Back half of a toy robot's head, closed over a drum that the ears turn.

Datum: middle of the ears' axis on the parting; x sideways, y up, z back.

- Front half: rim 137 × 96; half-horns at x ±38 to ±54, up to y 65; Ø5 screw bosses ending at z −4.4, at (±42, 36.6) and (±38.5, −35).
- Drum Ø62 × 100. Its Ø20 journals leave through the sides; their Ø30 flanges end at x ±57.2.
- Bead rod, 4.8 × 7.6, enters the horns at y 57.7 and ends in 8 mm thick eyes round the upper screws.
- Neck post Ø24, with a Ø20 groove from y −40 to −38.2 and a Ø33 flange above. Two lugs, radius 15 and 20° wide, turn ±45° below y −44.5.
- Two click springs, screwed at (54, 22.5, z 17) and (22.5, −35.3, z 19), pushing back with 3 N.
- 90 N on head, rod or an ear; 2.6 N m against the lugs.
- 60,000 yearly.

Everything that turns is trapped on the parting, so this is a straight-pull ABS shell, 35 mm deep, with half of every seat in its rim. The wall is 1.6 mm, 2 at the rim; ribs are 0.9 at their tips. Over 33 mm their draft brings them to 1.5 at the back, 93% of its wall, where a gloss stays clean up to about 60%. A glossy back would show sink lines there, so the outside has a fine spark texture of about Ra 2 µm, which hides them and still releases at the outside's 1.7° of draft. The front half has the same ribs and meets this one at the seam, so its designer is asked for the same texture.

A rib at x 57.6 on each side takes the journals' flanges and so any pull on an ear. Another rib lies in the neck's groove and holds the head on; a gusset ties it to the chin. Notches in the chin stop the lugs at ±45°.

The screws come from behind, down Ø6 wells. Their tubes stand 5.6 mm past the parting and end in sockets for the front's bosses, which line the halves up. The rod's eyes slip over the upper two tubes, so a pull on the rod goes into the screws. A tongue 0.9 wide and 1 high on the rim keeps the seam level. Two bosses carry the springs, each with a rib that stops the spring from turning.

The model, in CadQuery:

```python
"""Head rear."""

import math
import cadquery as cq

SIDES = (-1, 1)
DRUM_Z = 228
CHEST_Z = 144
WALL, RIM_WALL, DRAFT = 1.6, 2.0, 0.6
RIB, RIB_DRAFT = 0.9, 0.5  # at their tips; their draft brings the deepest to 1.5 at the back wall, so the outside has a spark texture, Ra 2 µm, to hide the sink
LIP_IN, LIP_W, LIP_H = 1.05, 0.9, 1.0
JOURNAL_PLAY = 0.3
PILOT_D, CLEAR_D, BOSS_D = 2, 2.8, 5
BOSS_Z, BOSS_SPIGOT = 4.4, 1.2  # a front shell's bosses end this far from the parting, in sockets of the rear shell's tubes
WELL_D, WELL_WALL, WELL_FLOOR = 6, 1, 1.6
TUBE_D = WELL_D + 2 * WELL_WALL
TOP_X, TOP_Y, TOP_CROWN, BULGE, LOW_X, LOW_Y, LOW_CROWN, TOP_R, LOW_R = 68.9, 41, 48.5, 2.4, 60, -40, -47.7, 24, 20
HEAD_DEPTH = 35
HEAD_DRAFT = 1.7
HEAD_EDGE = 11
BROW_SCREWS, CHIN_SCREWS = [(s * 42, 36.6) for s in SIDES], [(s * 38.5, -35) for s in SIDES]
HEAD_SCREWS = BROW_SCREWS + CHIN_SCREWS
HORN = [(40, 38.4, 54.2, 7.4), (48, 38.8, 52.2, 6.9), (56, 39.2, 49.5, 5.8), (61, 39.5, 47.2, 4.5), (64, 40.2, 45.3, 3), (65.3, 41.6, 43.6, 1.2)]
HORN_BLEND, HORN_WALL = 2, 1.8
SEAT_X, SEAT_HALF = 57.6, 14  # the drum's inner bearing plates
DRUM_HALF = 50
HUB_D = 20
HUB_PLAY = 0.4
CLICK_ROOT_R = 13.3
CLICK_W = 7
LEAF_L, LEAF_W, LEAF_T, LEAF_FOOT, LEAF_SET, LEAF_TAB_L = 22.5, 5.6, 1.4, 6, 0.3, 2.6
LEAF_NOSE_H = 2.6
WHEEL_X = DRUM_HALF + 0.2
LEAF_X = WHEEL_X + CLICK_W / 2 + 0.3
LEAF_REACH = LEAF_T + LEAF_NOSE_H - LEAF_SET  # from a tooth's root to the leaf's seat
EAR_X = 70
ROD_H, ROD_Y = 4.8, 57.7
ROD_END = [(35.5, ROD_Y), (45, ROD_Y)]
ROD_DEPTH, ROD_KNEE, ROD_PLAY, EYE_D, EYE_T = 7.6, 5, 0.2, 11.8, 8
NECK_Y, NECK_D, GROOVE_D, GROOVE_W, NECK_FLANGE_T = 44, 24, 20, 1.75, 5.5
NECK_SWING = 45
NECK_ROOT_R = 15.3
LUG_R = 15
LUG_ANGLE = 10
GUSSET_GAP = 0.6


def crowned(inset=0):
    flank_x, flank_y = (TOP_X + LOW_X) / 2 + BULGE, (TOP_Y + LOW_Y) / 2
    wire = (
        cq.Workplane()
        .moveTo(TOP_X, TOP_Y)
        .threePointArc((0, TOP_CROWN), (-TOP_X, TOP_Y))
        .threePointArc((-flank_x, flank_y), (-LOW_X, LOW_Y))
        .threePointArc((0, LOW_CROWN), (LOW_X, LOW_Y))
        .threePointArc((flank_x, flank_y), (TOP_X, TOP_Y))
        .close()
        .val()
    )
    face = cq.Face.makeFromWires(wire)
    face = face.fillet2D(TOP_R, [v for v in face.Vertices() if v.Y > 0])
    face = face.fillet2D(LOW_R, [v for v in face.Vertices() if v.Y < 0])
    wire = face.outerWire()
    return wire.offset2D(-inset)[0] if inset else wire


def post(d, tip, root, at=(0, 0), angle=DRAFT):
    """A round boss or core pin of diameter d at z = tip, which widens toward z = root."""
    start, way, length = cq.Vector(*at, tip), cq.Vector(0, 0, 1 if root > tip else -1), abs(root - tip)
    if not angle:
        return cq.Solid.makeCylinder(d / 2, length, start, way)
    return cq.Solid.makeCone(d / 2, d / 2 + length * math.tan(math.radians(angle)), length, start, way)


def bar(d, start, end):
    way = cq.Vector(*end) - cq.Vector(*start)
    return cq.Solid.makeCylinder(d / 2, way.Length, cq.Vector(*start), way)


def block(x0, x1, y0, y1, z0, z1):
    return cq.Solid.makeBox(x1 - x0, y1 - y0, z1 - z0, cq.Vector(x0, y0, z0))


def both_sides(shape):
    return [shape, shape.mirror("YZ")]


def lip(gaps):
    """The tongue on a rear shell's rim; it stops at the gaps (x, y, width, height)."""
    ring = cq.Workplane().add(crowned(LIP_IN)).add(crowned(LIP_IN + LIP_W)).toPending().extrude(-LIP_H)
    for x, y, width, height in gaps:
        ring = ring.cut(cq.Workplane(origin=(x, y, 0)).box(width, height, 4 * LIP_H))
    return ring.val()


def rib(length, tip, root, x=0, y=0, turn=0, width=RIB):
    """A thin rib, along x unless it is turned."""
    growth = 2 * abs(root - tip) * math.tan(math.radians(RIB_DRAFT))
    return (
        cq.Workplane("XY", origin=(x, y, tip))
        .transformed(rotate=(0, 0, turn))
        .rect(length, width)
        .workplane(offset=root - tip)
        .rect(length + growth, width + growth)
        .loft(ruled=True)
        .val()
    )


def wedge(r, turn, half_angle, low, high):
    """A sector about the y axis, turned from +x toward +z."""
    return (
        cq.Workplane()
        .polyline([(0, low), (r, low), (r, high), (0, high)])
        .close()
        .revolve(2 * half_angle, (0, 0, 0), (0, -1, 0))
        .rotate((0, 0, 0), (0, 1, 0), half_angle - turn)
        .val()
    )


def blended(root, branches, radius):
    """A half shell's outside with its horns, and a fillet where they meet."""
    return (
        cq.Workplane(obj=root.fuse(*branches).clean())
        .edges()
        .filter(lambda e: 0.01 < e.Center().z < HORN[0][3] and e.BoundingBox().ymax < HORN[1][0])
        .fillet(radius)
        .val()
    )


def pilot(at, mouth, floor):
    """A cored hole for a tapping screw, countersunk at its mouth."""
    down = 1 if floor > mouth else -1
    return [post(PILOT_D - 2 * (abs(floor - mouth) - 1) * math.tan(math.radians(DRAFT)), floor, mouth, at),
            post(PILOT_D - 0.1, mouth + 0.4 * down, mouth, at, 42)]


def ties(screws, depth, tip, reach=12):
    """A rib from each boss to the wall above or below it."""
    return [rib(reach, tip, depth, x, y + reach / 2 * (1 if y > 0 else -1), 90) for x, y in screws]


def screw_well(at, depth, wall=0):
    """The sunk hole that a shell screw goes down; with a wall, the tube round it, down to the front shell's boss."""
    floor = WELL_FLOOR * (1 - wall / WELL_WALL) - BOSS_Z
    return post(WELL_D + 2 * wall, floor, depth + 1, at)


def tube_end(at):
    """What of a screw's tube stands past the parting, with the socket for the front shell's boss."""
    end = -BOSS_Z - BOSS_SPIGOT
    tube = post(TUBE_D - 2 * BOSS_SPIGOT * math.tan(math.radians(DRAFT)), end, 0, at)
    return tube.cut(
        post(BOSS_D + 0.2, -BOSS_Z, end, at, 0),
        post(BOSS_D + 0.2, end + 0.5, end, at, 40),
        post(CLEAR_D, 0, end, at, 0),
    ).clean()


HEAD_GAPS = [(0, -47, 36, 10), *[(s * 46, 45, 19, 14) for s in SIDES], *[(s * 67, 0, 10, 34) for s in SIDES]]
EYE_REST = (EYE_T + ROD_PLAY) / 2
NECK_PLATE_Y, NECK_RIB_X = CHEST_Z + NECK_Y + 0.3 + RIB / 2 - DRUM_Z, LUG_R + 0.8
LEAVES = [cq.Location((LEAF_X, 0, CLICK_ROOT_R + LEAF_REACH), (0, 0, 1), 0),
          cq.Location((0, CHEST_Z + NECK_Y + GROOVE_W + NECK_FLANGE_T / 2 + 0.2 - DRUM_Z, NECK_ROOT_R + LEAF_REACH), (0, 0, 1), -90)]


def head_body(inset=0):
    rim = inset * RIM_WALL / WALL
    taper = HEAD_DRAFT - math.degrees((rim - inset) / (HEAD_DEPTH - HEAD_EDGE))
    return (
        cq.Workplane()
        .add(crowned(rim))
        .toPending()
        .extrude(HEAD_DEPTH - inset, taper=taper)
        .faces(">Z")
        .edges()
        .fillet(HEAD_EDGE - inset)
        .val()
    )


def horn(inset=0):
    sections = []
    for y, inner, outer, depth in HORN[:-2] if inset else HORN:
        half = (
            cq.Sketch()
            .ellipse((outer - inner) / 2 - inset, depth - inset)
            .push([(0, -depth)])
            .rect(outer, 2 * depth, mode="s")
            .reset()
            .clean()
        )
        plane = cq.Plane(((inner + outer) / 2, y, 0), (1, 0, 0), (0, -1, 0))
        sections.append(half.moved(cq.Location(plane)).faces().val().outerWire())
    return cq.Solid.makeLoft(sections)


def rod_bar(play=0):
    """The rod's end without its eye."""
    path = cq.Wire.makePolygon([cq.Vector(x, y, 0) for x, y in [*ROD_END, BROW_SCREWS[1]]]).fillet(ROD_KNEE)
    return cq.Workplane("YZ", origin=(*ROD_END[0], 0)).slot2D(ROD_DEPTH + play, ROD_H + play, 90).sweep(path).val()


def head_seats():
    """The seats on the head's parting: hubs, rod and neck, and the notches that the neck's stops turn in."""
    chin, (eye_x, eye_y) = (LOW_CROWN - 1, NECK_PLATE_Y - 3), BROW_SCREWS[1]
    rod_room = block(eye_x - 5, eye_x + 8, eye_y + EYE_D / 2, ROD_Y + ROD_H, -ROD_DEPTH, ROD_DEPTH)
    return [*both_sides(bar(HUB_D + HUB_PLAY, (SEAT_X - 1, 0, 0), (EAR_X - 1, 0, 0))),
            *both_sides(rod_bar(ROD_PLAY).intersect(rod_room)),
            bar(NECK_D + JOURNAL_PLAY, (0, chin[0], 0), (0, chin[1], 0)),
            *[wedge(LUG_R + JOURNAL_PLAY / 2, turn, NECK_SWING + LUG_ANGLE, *chin) for turn in (0, 180)]]


def head_shell(inside):
    """Wall, horns, bearing plates and seats, with the given bosses left standing inside."""
    box_x, (eye_x, eye_y) = SEAT_X + 10, BROW_SCREWS[1]
    plates = [
        *both_sides(rib(2 * SEAT_HALF, 0, HEAD_DEPTH, SEAT_X + RIB / 2, 0, 90)),
        *[rib(20, 0, HEAD_DEPTH, s * box_x, t * (SEAT_HALF - RIB / 2)) for s in SIDES for t in SIDES],
        rib(2 * NECK_RIB_X + RIB, 0, HEAD_DEPTH, 0, NECK_PLATE_Y),
        *both_sides(rib(10, 0, HEAD_DEPTH, NECK_RIB_X, NECK_PLATE_Y + RIB / 2 - 5, 90)),
        rib(NECK_PLATE_Y - LOW_CROWN, NECK_D / 2 + GUSSET_GAP, HEAD_DEPTH, 0, (NECK_PLATE_Y + LOW_CROWN) / 2, 90),  # ties the neck's plate to the chin
        *both_sides(rib(8, EYE_REST, HEAD_DEPTH, eye_x, eye_y + TUBE_D / 2 + 4.3, 90)),  # the rod's eye lies between these
    ]
    room = head_body(WALL).fuse(*both_sides(horn(HORN_WALL))).clean()
    room = room.cut(*plates).clean().cut(*inside).clean()
    shell = blended(head_body(), both_sides(horn()), HORN_BLEND).cut(room).clean()
    groove = bar(GROOVE_D + JOURNAL_PLAY, (0, NECK_PLATE_Y - 2, 0), (0, NECK_PLATE_Y + 2, 0))
    return shell.cut(*head_seats()).clean().cut(groove).clean()


def leaf_mount(seat):
    """A click leaf is screwed to a boss, and clocked by the end of a rib."""
    height, length = HEAD_DEPTH - seat.toTuple()[0][2], LEAF_FOOT + LEAF_TAB_L / 2
    mount = rib(length, -LEAF_T, height, 0, LEAF_L + length / 2, 90)
    mount = mount.cut(block(-LEAF_W, LEAF_W, 0, LEAF_L + length - LEAF_TAB_L, -2 * LEAF_T, 0))
    return mount.fuse(post(BOSS_D, 0, height, (0, LEAF_L))).clean().moved(seat)


inside = [*[screw_well(at, HEAD_DEPTH, WELL_WALL) for at in HEAD_SCREWS], *ties(HEAD_SCREWS, HEAD_DEPTH, EYE_REST), *map(leaf_mount, LEAVES)]
wells = [screw_well(at, HEAD_DEPTH) for at in HEAD_SCREWS]
pilots = [hole.moved(seat) for seat in LEAVES for hole in pilot((0, LEAF_L), 0, HEAD_DEPTH - WALL - 0.8 - seat.toTuple()[0][2])]

part = head_shell(inside).fuse(*[tube_end(at) for at in HEAD_SCREWS]).clean()
part = part.cut(*wells).clean().cut(*pilots).clean()

result = cq.Workplane(obj=part).union(cq.Workplane(obj=lip(HEAD_GAPS)))
```
